A small gearmotor's brass output shaft, 5 mm across, needs its upper bearing. It sits in a sheet-steel collar on the lid. Datum: shaft axis, z = 0 at the lid's underside, z outward.

The collar's bore is 8 mm and ends at z = 2.3; its mouth flares into the lid's underside with a 0.8 mm radius. The output gear turns below, with a hub 7.2 mm across whose top is at z = -0.45, and it may rise until it meets the bearing. Another gear's hub leaves 4.79 mm of radius under the lid.

Side load reaches 37 N when the horn is forced, at 15 rpm at most. Running play should be about 0.05 mm, with no reaming after fitting. The bearing must stay in place without glue. Greased, dry indoor use; we need 900,000 a year.

Acetal runs well on brass and moulds to the finished bore, so nothing is machined. The bearing is 2.6 mm long, flange included. With 0.3 mm off for the lead-in, 37 N gives 37 / (5 x 2.3) = 3.2 MPa, which is light for slow turning.

A full press fit would make the grip depend on the collar's exact bore. Twelve ribs, 0.6 mm wide, stand out to 8.08 mm from a 7.9 mm body, so only they are squeezed. They close the shaft's bore by about their own 0.08 mm interference. It is therefore moulded at 5.13 mm and comes to 5.05 once pressed in.

The flange is 9.2 mm across and 0.3 thick, filled out to the collar's flared mouth. It stops the bush going through, and the gear below keeps it from dropping out. The gear's hub runs only 0.15 mm under it, so the gate is sunk in a pocket 0.4 mm deep, where its stub cannot rub.

The part in CadQuery (millimetres):

```python
"""Output bush. Here z = 0 is the flange's lower face, 0.3 below the lid's underside; z points outward."""

import math

import cadquery as cq

PLAY = 0.05  # a side, between the bush's body and the collar's bore
LEAD_IN, FINE_LEAD_IN = 0.3, 0.15  # at the shaft's bore and the ribs' ends; round the bush's outer top edge
COVER_T = 0.8
BOSS_D, BOSS_BORE, BOSS_H, BOSS_ROOT = 9, 8, 1.5, 0.3
BOSS_MOUTH = BOSS_ROOT + (BOSS_D - BOSS_BORE) / 2  # the radius under the collar
SHAFT_D = 5
BUSH_FLANGE_D, BUSH_FLANGE_T, BUSH_FIT, BUSH_PLAY = 9.2, 0.3, 0.08, 0.05  # the play once it is pressed in
BUSH_BORE = SHAFT_D + BUSH_PLAY + BUSH_FIT  # as moulded: the boss closes it by the whole fit
BUSH_RIBS, BUSH_RIB_W = 12, 0.6  # ribs hold it in the boss; the output gear traps the flange
GATE_POCKET_R, GATE_POCKET = 3.55, (1, 0.8, 0.4)  # mouth, floor, depth: it keeps the gate's stub off the output gear

height = BUSH_FLANGE_T + COVER_T + BOSS_H
mouth, floor, depth = GATE_POCKET
bore_r, body_r, seat_r, flange_r = BUSH_BORE / 2, BOSS_BORE / 2 - PLAY, BOSS_BORE / 2, BUSH_FLANGE_D / 2

# the flange stops in the collar's mouth
arc_x, arc_z = seat_r + BOSS_MOUTH, BUSH_FLANGE_T + BOSS_MOUTH  # centre of the mouth's radius
rim_z = arc_z - math.sqrt(BOSS_MOUTH**2 - (arc_x - flange_r) ** 2)
diagonal = BOSS_MOUTH * math.sqrt(0.5)

body = (
    cq.Workplane("XZ")
    .moveTo(bore_r + LEAD_IN, 0)
    .lineTo(flange_r, 0)
    .lineTo(flange_r, rim_z)
    .threePointArc((arc_x - diagonal, arc_z - diagonal), (seat_r, arc_z))
    .lineTo(seat_r, arc_z + PLAY)
    .lineTo(body_r, arc_z + PLAY)
    .lineTo(body_r, height - FINE_LEAD_IN)
    .lineTo(body_r - FINE_LEAD_IN, height)
    .lineTo(bore_r, height)
    .lineTo(bore_r, LEAD_IN)
    .close()
    .revolve(360, (0, 0, 0), (0, 1, 0))
)

ribs = (
    cq.Workplane("XY", origin=(0, 0, BUSH_FLANGE_T))
    .polarArray(BOSS_BORE / 2, 0, 360, BUSH_RIBS)
    .rect(BUSH_RIB_W, BUSH_RIB_W)
    .extrude(height - LEAD_IN - BUSH_FLANGE_T)
    .intersect(cq.Workplane("XY").circle((BOSS_BORE + BUSH_FIT) / 2).extrude(height))
)

gate_pocket = cq.Workplane(obj=cq.Solid.makeCone(mouth / 2, floor / 2, depth)).translate((GATE_POCKET_R, 0, 0))

result = body.union(ribs).cut(gate_pocket)
```
